A skid-steered rover carries each road wheel on a live axle that sticks out through the hull's side. We need 40 axles a year, one design for all four corners. Positions are in mm from the inner end of the stack of parts on the axle.

- Double chain wheel, 25 mm bore: 0 to 31, chains at 3.6 and 27.4. Each can pull 4.1 kN.
- Two 6205 bearings: 37 to 52 and 80 to 95.
- On rear axles a further chain wheel: 104 to 130. Front axles have a plain sleeve there.
- Loose track wheel on two 6005 bearings: 132 to 162.
- Wheel hub: 190 to 271, gripping from 209. Tyre's middle at 246.
- Peak torque 125 N m, which may all go to one wheel. The tyre then pushes with 680 N and carries 850 N.
- The whole stack must be held endwise from both ends.
- Grit and reversing loads.

All the seats are 25 mm, so I use hardened ground bar as bought, face it to length and turn no diameters. Both chains pulling together bend it at the inner bearing: 4.1 kN x (40.9 + 17.1) mm = 238 N m, or 155 MPa on 1,534 mm³.

Torque goes through 8 mm parallel keys in milled seats 4 mm deep. The hub's seat is 45 mm long: 10 kN on 37 x 3.34 mm gives 81 MPa. Each chain wheel gets a 25 mm seat, with about 175 MPa on the shaft's flank. The outer one starts at 104.5, where the tyre's 1.09 kN bends the weakened section with 154 N m, or 123 MPa.

All three seats lie in one line, so they are milled in one clamping. Front axles leave one empty, which costs less than a second design. The bar is 270 mm long, 0.5 mm short of the stack at each end, so M10 screws in its ends clamp the stack and not the bar.

The model, in CadQuery:

```python
"""Axle. z runs outward from the rover's middle, so the inner end of the stack, the brief's 0, lies at z = 70."""

import cadquery as cq

PITCH = {3: 0.5, 4: 0.7, 5: 0.8, 6: 1, 8: 1.25, 10: 1.5}
KEY_W = 8
KEY_H = 7
KEY_FLOOR = 8.5
AXLE_D = 25
AXLE_ENDS = (70, 341)
HUB_KEY_X = 307
KEY_L = 45
SHORT_KEYS = (85.5, 187)
SHORT_KEY_L = 25


def tap(m, length):
    """Threads that a screw may enter by length; the tap goes two pitches further, the drill four."""
    d = round(m - PITCH[m], 1)
    depth = length + 4 * PITCH[m]
    thread_depth = length + 2 * PITCH[m]
    return (
        cq.Workplane("XZ")
        .polyline([
            (0, 0),
            (m / 2, 0),
            (m / 2, -thread_depth),
            (d / 2, -thread_depth),
            (d / 2, -depth),
            (0, -depth - 0.3 * d),
        ])
        .close()
        .revolve(360, (0, 0), (0, 1))
    )


def key_seat(middle, length):
    """The seat of a parallel key on the +x side of a shaft."""
    return (
        cq.Workplane("YZ", origin=(KEY_FLOOR, 0, middle))
        .slot2D(length, KEY_W, 90)
        .extrude(KEY_H)
    )


def keyed_shaft(ends, *seats):
    start, end = ends[0] + 0.5, ends[1] - 0.5  # short of the stack, so that the end screws clamp it
    shaft = (
        cq.Workplane("XY", origin=(0, 0, start))
        .circle(AXLE_D / 2)
        .extrude(end - start)
        .faces("<Z or >Z")
        .edges()
        .chamfer(0.8)
    )
    for seat in seats:
        shaft = shaft.cut(key_seat(*seat))
    thread = tap(10, 21)
    return (
        shaft
        .cut(thread.translate((0, 0, end)))
        .cut(thread.mirror("XY").translate((0, 0, start)))
    )


result = keyed_shaft(AXLE_ENDS, (HUB_KEY_X, KEY_L), *((x, SHORT_KEY_L) for x in SHORT_KEYS))
```
